- Rolls under the rear of a small robot car, in a fork that swivels whenever the car changes direction.
- Datum: the wheel's axis. The floor is 12.7 mm below it when the car stands level.
- Axle: plated steel, 4 mm in diameter, fixed in the fork.
- Fork: inner faces 14.6 mm apart; its crown passes 14 mm above the axis.
- Load 7 N at most, when the car's driven wheels are held under power; about 500 rpm at full speed.
- No grease and no seal; dust and hair are to be expected.
- Hard floor and thin carpet. It should pivot on the spot with little drag.
- 20,000 pieces a year.

Polypropylene runs on a dry steel axle, costs little and moulds well, so the wheel needs no bush. Even if only 3 mm of the bore's length carries the 7 N, the bearing pressure is 7 / (4 x 3) = 0.6 MPa.

The diameter is 25.4 mm, as the axle's height demands. The tread is 13 mm wide and crowned by 0.7 mm on the radius. On a hard floor it touches near the middle and pivots easily; on carpet the full width carries.

A solid wheel would sink as it cools. Both sides are therefore hollow, with a 2.6 mm web between hub and tread.

The bore is 4.3 mm in the middle and widens slightly to both ends, which lets the core pins out and leaves room for dust. The hub is longer than the tread is wide, so only its small end faces can touch the fork. A notch, 0.3 mm deep, keeps the gate's mark off the fork.

The model, in FreeCAD:

```python
"""Caster wheel."""

import math
import FreeCAD as App
import Part
from FreeCAD import Vector

DRAFT, FINE_DRAFT = 1, 0.6
LEAD_IN = 0.3
ROLLER_D, ROLLER_WIDE, ROLLER_CROWN, ROLLER_EDGE, ROLLER_HOLLOW_D, ROLLER_WEB = 25.4, 13, 0.7, 1, 19.4, 2.6
ROLLER_HUB_D, ROLLER_HUB_LONG, ROLLER_BORE = 8.4, 14.1, 4.3
GATE_NOTCH_WIDE, GATE_NOTCH_DEEP = 2, 0.3  # in the hub's end, keeps the gate's pip off the fork

side, hub, web = ROLLER_WIDE / 2, ROLLER_HUB_LONG / 2, ROLLER_WEB / 2
lean = (side - web) * math.tan(math.radians(3 * DRAFT))
fine = math.radians(FINE_DRAFT)
mouth = ROLLER_BORE / 2 + hub * math.tan(fine)

# the crown's arc, and the rounded edge between it and the wheel's side
crown_r = (side**2 + ROLLER_CROWN**2) / (2 * ROLLER_CROWN)
crown_x = ROLLER_D / 2 - crown_r
turn = math.asin((side - ROLLER_EDGE) / (crown_r - ROLLER_EDGE))
edge_x = crown_x + (crown_r - ROLLER_EDGE) * math.cos(turn)
half = (turn + math.pi / 2) / 2
edge_mid = (edge_x + ROLLER_EDGE * math.cos(half), side - ROLLER_EDGE + ROLLER_EDGE * math.sin(half))
edge_end = (crown_x + crown_r * math.cos(turn), crown_r * math.sin(turn))

upper = [
    (edge_x, side),
    (ROLLER_HOLLOW_D / 2, side),
    (ROLLER_HOLLOW_D / 2 - lean, web),
    (ROLLER_HUB_D / 2 + lean, web),
    (ROLLER_HUB_D / 2, hub),
    (mouth + LEAD_IN, hub),
    (mouth - LEAD_IN * math.sin(fine), hub - LEAD_IN * math.cos(fine)),
]
lower = [(r, -z) for r, z in upper[::-1]]
points = [Vector(r, 0, z) for r, z in upper + [(ROLLER_BORE / 2, 0)] + lower]

top_mid, top_end = Vector(edge_mid[0], 0, edge_mid[1]), Vector(edge_end[0], 0, edge_end[1])
low_mid, low_end = Vector(edge_mid[0], 0, -edge_mid[1]), Vector(edge_end[0], 0, -edge_end[1])
edges = [Part.LineSegment(a, b).toShape() for a, b in zip(points, points[1:])]
edges += [
    Part.Arc(points[-1], low_mid, low_end).toShape(),
    Part.Arc(low_end, Vector(ROLLER_D / 2, 0, 0), top_end).toShape(),
    Part.Arc(top_end, top_mid, points[0]).toShape(),
]
section = Part.Face(Part.Wire(edges))
wheel = section.revolve(Vector(0, 0, 0), Vector(0, 0, 1), 360)

# where the web meets the rim and the hub
corners = [e for e in wheel.Edges if isinstance(e.Curve, Part.Circle) and abs(abs(e.CenterOfMass.z) - web) < 0.001]
wheel = wheel.makeFillet(ROLLER_EDGE, corners)

notch = Part.makeBox(ROLLER_HUB_D, GATE_NOTCH_WIDE, GATE_NOTCH_DEEP, Vector(0, -GATE_NOTCH_WIDE / 2, hub - GATE_NOTCH_DEEP))
wheel = wheel.cut(notch)

result = wheel
Part.show(result)
```
